- Purpose: hold the fixed ends of two compression springs that push a valve's gate away from the tail of its carriage.
- Datum: the carriage's tail edge (x = 0, forwards positive), its centre line (y = 0) and its front face.
- Springs: 9 mm outside, 44.5 mm free, axes at y = ±6 and 8.3 mm in front of the carriage face. Their far ends sit at x = 60, in seats 2 mm deep in the gate's edge.
- Spring length is 30 mm shut and 37 mm open; 85 N each when shut. They must not buckle. As the valve opens, the gate also moves 2.6 mm towards the carriage and takes their far ends with it.
- Carriage: two M4 threads at x = 8, y = ±9.
- Room: 15.4 mm in front of the carriage face; 18 mm to the -y side of the centre line, since a roller is taken out beyond that.
- High vacuum, 150 °C bake; 300 a year.

The springs are long for their diameter, so the block must guide them as well as stop them. Each gets a seat 9.4 mm wide and 13 mm deep. Shut, 13 of the 30 mm lies in the block and 2 mm in the gate, which leaves 15 mm free. Open, 22 mm is free; over that length the springs bend sideways by the gate's 2.6 mm, and they still clear the carriage face by 1.2 mm.

The seat's floor has to be at x = 30, so the block is 43 mm long from the tail edge. It is milled from 304, 31.75 mm wide and 14.29 mm thick. That leaves 1.1 mm in front and keeps the roller's way open.

Two M4 screws pass through at x = 8, well behind the seats. Their heads lie in 8 mm counterbores, 4.5 mm deep, so nothing stands out towards the wall. The springs' 171 N is small for these screws. The seats are open at the mouth and trap no gas.

CAD program (OpenSCAD, mm):

```openscad
// Spring block. Its deep seats guide the springs
// x = 0 is the carriage's tail edge. z = 0 is the block's front face, toward the wall; its back, z = BLOCK_T, lies on the carriage

$fn = 96;
eps = 0.01;

GAP = 38.1;
INNER = GAP / 2;
GATE_D = 174;
GATE_T = 12.7;
GATE_Z = -INNER + 0.05;
LINK_L = 14;
LINK_SHUT = 5;
LINK_FOLDED = 36;
LIFT = LINK_L * (cos(LINK_SHUT) - cos(LINK_FOLDED));
// the springs' seats
SEAT_D = 9.4;
SEAT_Z = 7;
SEAT_X = GATE_D / 2 - 2;
SEATS = [6, -6];
SPRING_L = 30;
CARRIAGE_Z = GATE_Z + GATE_T + LIFT;
CARRIAGE_TAIL = -145;
EAR_R = 8;
BLOCK_W = 31.75;
BLOCK_T = 14.287;
BLOCK_SEAT = 13;
BLOCK_SCREWS = [[EAR_R, 9], [EAR_R, -9]];
BLOCK_L = -SEAT_X - SPRING_L + BLOCK_SEAT - CARRIAGE_TAIL;
BLOCK_SEAT_Z = GATE_Z + SEAT_Z - CARRIAGE_Z + BLOCK_T;
AHEAD = [0, 90, 0];
FLIP = [180, 0, 0];

module bore(d, depth) {
    translate([0, 0, -depth])
        cylinder(d = d, h = depth + eps);
}

difference() {
    translate([0, -BLOCK_W / 2, 0])
        cube([BLOCK_L, BLOCK_W, BLOCK_T]);

    for (p = BLOCK_SCREWS)
        translate([p[0], p[1], 0])
            rotate(FLIP) {
                bore(4.5, BLOCK_T + eps);
                bore(8, 4.5);
            }

    for (y = SEATS)
        translate([BLOCK_L, y, BLOCK_SEAT_Z])
            rotate(AHEAD)
                bore(SEAT_D, BLOCK_SEAT);
}
```
